We need a removable deck for a survey drone's power electronics, 120 a year. It slides in from the front, through two bulkheads to a third, and must come out again for service.

Datum: front face of the rear bulkhead, on the centreline; y forward, x right.
- The rear bulkhead is 3 mm thick and has a slot 30.6 wide and 3.6 high.
- In front, a block 60 wide and 12 long has two M3 threads at x = ±22, y = 185.7. Its top lies 0.3 above the slot's floor.
- The openings on the way in are 88 mm wide.
- Power board, 84 × 90: M3 holes at x = ±36, y = 83.5 and 165.5, with lock nuts below.
- Two regulators are taped down: 33 × 55 centred at (24, 37.5), and 18 × 36 at (−5, 44.5).
- Two 4 mm leads drop past the deck at x = −33 and −22, y = 59.5.

The load is 0.2 kg at 3 g, in dry air inside the fuselage.

Six newtons on a flat part full of holes calls for sheet. I cut it from 3 mm birch plywood on the laser, which needs no tool and fits the 3.6 mm slot.

The deck is 84 mm wide, so it has 2 mm a side in the 88 mm openings. At the rear a 30 mm tongue enters the slot and reaches 5.5 mm beyond the bulkhead. Its corners are cut off by 4 mm so that it finds the slot unseen. The tongue holds the rear, so the deck itself has only the two front screws.

The rear left corner is cut away outside x = −17 and behind y = 72.5. The nearer lead's edge is at x = −20, which leaves it 3 mm. Under the board a 56 × 70 mm window takes out about 8 g and leaves 14 mm rims at the sides. All six screw holes are 3.4 mm, for M3.

The part in OpenSCAD (millimetres):

```openscad
// Power deck. A drawer: its tongue enters the rear bulkhead, and two screws hold its front.
// The rear bulkhead is the aft frame here; its front face, the brief's datum, lies at y = -244.5. z = 0 is the deck's top.

$fn = 96;

BOND = 0.15;
PLY = 3;
REAR_FRAME_Y = -66.5;
AFT_FRAME_Y = -246;
TAB_W = 30;
BOARD_Y = -120;
BOARD_HOLES = [72, 82];
DRAWER_HALF = 42;
DECK_BLOCK = [60, 12, 19];
DECK_SCREW_PITCH = 44;
DECK_NOTCH = [-17, -172];  // the cruise controller's leads go down behind this corner
eps = 0.01;

module between(x0, x1, y0, y1) {
    translate([x0, y0]) square([x1 - x0, y1 - y0]);
}

module rounded(radius) {
    offset(r = radius) offset(delta = -radius) children();
}

BOARD_SCREWS = [for (end = [1, -1], side = [1, -1])
    [side * BOARD_HOLES[0] / 2, BOARD_Y + end * BOARD_HOLES[1] / 2]];
DECK_BLOCK_Y = REAR_FRAME_Y + PLY / 2 + BOND + DECK_BLOCK[1] / 2;
DRAWER_SCREWS = [for (side = [1, -1]) [side * DECK_SCREW_PITCH / 2, DECK_BLOCK_Y]];

back = AFT_FRAME_Y + PLY / 2 + 0.5;
tip = AFT_FRAME_Y - 7;
half = TAB_W / 2;

module tongue() {
    polygon([
        [half, back + eps], [half, tip + 4], [half - 4, tip],
        [4 - half, tip], [-half, tip + 4], [-half, back + eps]
    ]);
}

translate([0, 0, -PLY])
linear_extrude(PLY)
difference() {
    union() {
        rounded(3) between(-DRAWER_HALF, DRAWER_HALF, back, DECK_BLOCK_Y + DECK_BLOCK[1] / 2);
        tongue();
    }
    rounded(3) between(-99, DECK_NOTCH[0], tip - 10, DECK_NOTCH[1]);
    translate([0, BOARD_Y])
        rounded(8) square([BOARD_HOLES[0] - 16, BOARD_HOLES[1] - 12], center = true);
    for (at = concat(BOARD_SCREWS, DRAWER_SCREWS))
        translate(at) circle(1.7);
}
```
